A drag chain runs up one side of our loader's ram, and it needs a guide that also carries the fittings there. Heights are from the ram's lower end; the ram is 2,340 mm long. Its side face is 190 mm wide, with two T-slots for M8 nuts, 40 mm to each side of the centreline.

The chain is 100 mm wide. It starts at 1,040 and runs upward, its inner face 13 mm off the ram. Its anchor pad, 104 mm wide, is screwed into the same slots at 980, and an air manifold at 230. From 90 to 910 a sheet cover, 118.2 mm wide inside, slips over the outside and is held by M5 screws from both sides, 22 mm off the ram, at 150, 500 and 850. The chain must not wander across the face. 60 a year.

The cover fixes the width: 117 mm outside for its 118.2. In 3 mm S235 that leaves 111 mm inside, so the chain has 5.5 mm on each side, and the anchor pad still fits between the bends, which leave 105 mm flat for its 104. At 118 mm the cover would not slip on freely: at about 0.07 mm a coat, the four coated faces between the two take 0.28 mm, more than the whole gap of 0.2 mm, and the bends vary by some tenths more. The gap of 1.2 mm leaves 0.92 mm for the bends; the cover's screws then draw its thin sides in.

The walls are 32 mm high. The chain begins 13 mm off the ram, so they overlap it by 19 mm and keep it from wandering across the face. At 2,025 mm long, the channel runs from 90 to 2,115.

Six pairs of 9 mm holes lie over the T-slots. Four pairs hold the channel itself; the other two let the pad's and the manifold's screws through to the slot nuts. Low button heads stay 5 mm clear of the chain. Each wall has three 7 mm holes for M5 weld nuts, because 3 mm of sheet is too thin for a thread that is opened at every service. Laser-cut, bent twice, the nuts welded in, then coated with their threads plugged.

The model, in build123d:

```python
"""Chain trough. z = 0 is its own lower end, 90 mm above the ram's; y = 0 is the ram's face."""

from typing import NamedTuple
from build123d import *

THIN_T = 3
BEAM_H = 400
BEAM_UNDER = 2100
BEAM_Z = BEAM_UNDER + BEAM_H / 2
RAM_Z = 1580
RAM_SLOT_Y = 40
ANCHOR_HOLES = (45, 75)
ANCHOR_MID = sum(ANCHOR_HOLES) / 2
TROUGH_W, TROUGH_H, TROUGH_Z, TROUGH_L, TROUGH_SCREW_ZS = 117, 32, 90, 2025, (30, 520, 1280, 1995)  # the cover is 118.2 wide inside; the gap takes four coats and the spread of the bends
DUCT_SCREW_H = 22
DUCT_SCREW_ZS = (60, 410, 760)
WELD_NUT_HOLE = 7
Z_CHAIN_Z = 320
CHAIN_PAD_Z = BEAM_Z + Z_CHAIN_Z - ANCHOR_MID - RAM_Z
MANIFOLD_Z = 230
CLEARANCE = {4: 4.5, 5: 5.5, 6: 6.6, 8: 9, 10: 11, 12: 13.5, 16: 17.5}
UP = (0, 0, 1)
DOWN = (0, 0, -1)
BACK = (0, 1, 0)
HANGING = (Align.CENTER, Align.CENTER, Align.MAX)


class Holes(NamedTuple):
    """Like holes that enter at points and run along one way. A pitch taps them, a seat counterbores them, sink countersinks them."""
    d: float
    depth: float
    points: list
    along: tuple = DOWN
    blind: bool = False
    pitch: float = 0
    seat: tuple = ()
    sink: float = 0
    reamed: bool = False

    @property
    def drill_d(self):
        return round(self.d - (self.pitch or 0.2 * self.reamed), 1)

    @property
    def drill_depth(self):
        return self.depth + 3 * self.pitch * self.blind


def clear(screw, depth, points, along=DOWN, **more):
    return Holes(CLEARANCE[screw], depth, points, along, **more)


def cut_holes(*sets):
    """Cuts the holes in the part that is being built."""
    for h in sets:
        mouths = [Plane(p, z_dir=-Vector(h.along)) for p in h.points]
        with Locations(*mouths):
            Cylinder(h.d / 2, h.depth, align=HANGING, mode=Mode.SUBTRACT)
            if h.blind and h.pitch:
                Cylinder(h.drill_d / 2, h.drill_depth, align=HANGING, mode=Mode.SUBTRACT)
            if h.seat:
                Cylinder(h.seat[0] / 2, h.seat[1], align=HANGING, mode=Mode.SUBTRACT)
            if h.sink:
                Cone(1, h.sink / 2, h.sink / 2 - 1, align=HANGING, mode=Mode.SUBTRACT)
        if h.blind:
            with Locations(*[m.offset(-h.drill_depth) for m in mouths]):
                Cone(0, h.drill_d / 2, 0.3 * h.drill_d, align=HANGING, mode=Mode.SUBTRACT)


class Fold(NamedTuple):
    """The section of a bent sheet: the metal lies left of the line through the points."""
    points: list
    t: float
    r: float


def folded(fold):
    line = [Vector(*p) for p in fold.points]
    ways = [(b - a).normalized() for a, b in zip(line, line[1:])]
    lefts = [Vector(-w.Y, w.X) for w in ways]
    other = [p + (a + b) * (fold.t / (1 + a.dot(b))) for p, a, b in zip(line, lefts[:1] + lefts, lefts + lefts[-1:])]
    with BuildSketch(mode=Mode.PRIVATE) as section:
        Polygon(*line, *other[::-1], align=None)
        for k in range(1, len(line) - 1):
            outer, inner = (line[k], other[k]) if ways[k].dot(lefts[k - 1]) > 0 else (other[k], line[k])
            fillet(section.vertices().sort_by_distance(inner)[0], fold.r)
            fillet(section.vertices().sort_by_distance(outer)[0], fold.r + fold.t)
    return section.sketch


def channel(width, height, t):
    return Fold([(-width / 2, height), (-width / 2, 0), (width / 2, 0), (width / 2, height)], t, t)


TROUGH_FOLD = channel(TROUGH_W, TROUGH_H, THIN_T)
TROUGH_NUT_ZS = [TROUGH_Z + z for z in TROUGH_SCREW_ZS] + [MANIFOLD_Z, CHAIN_PAD_Z]
TROUGH_HOLES = [Holes(WELD_NUT_HOLE, THIN_T, [(side * TROUGH_W / 2, DUCT_SCREW_H, z) for z in DUCT_SCREW_ZS], (-side, 0, 0)) for side in (-1, 1)]

with BuildPart() as trough:
    extrude(folded(TROUGH_FOLD), amount=TROUGH_L, dir=UP)
    cut_holes(clear(8, THIN_T, [(side * RAM_SLOT_Y, 0, z - TROUGH_Z) for z in TROUGH_NUT_ZS for side in (-1, 1)], BACK), *TROUGH_HOLES)

result = trough.part
```
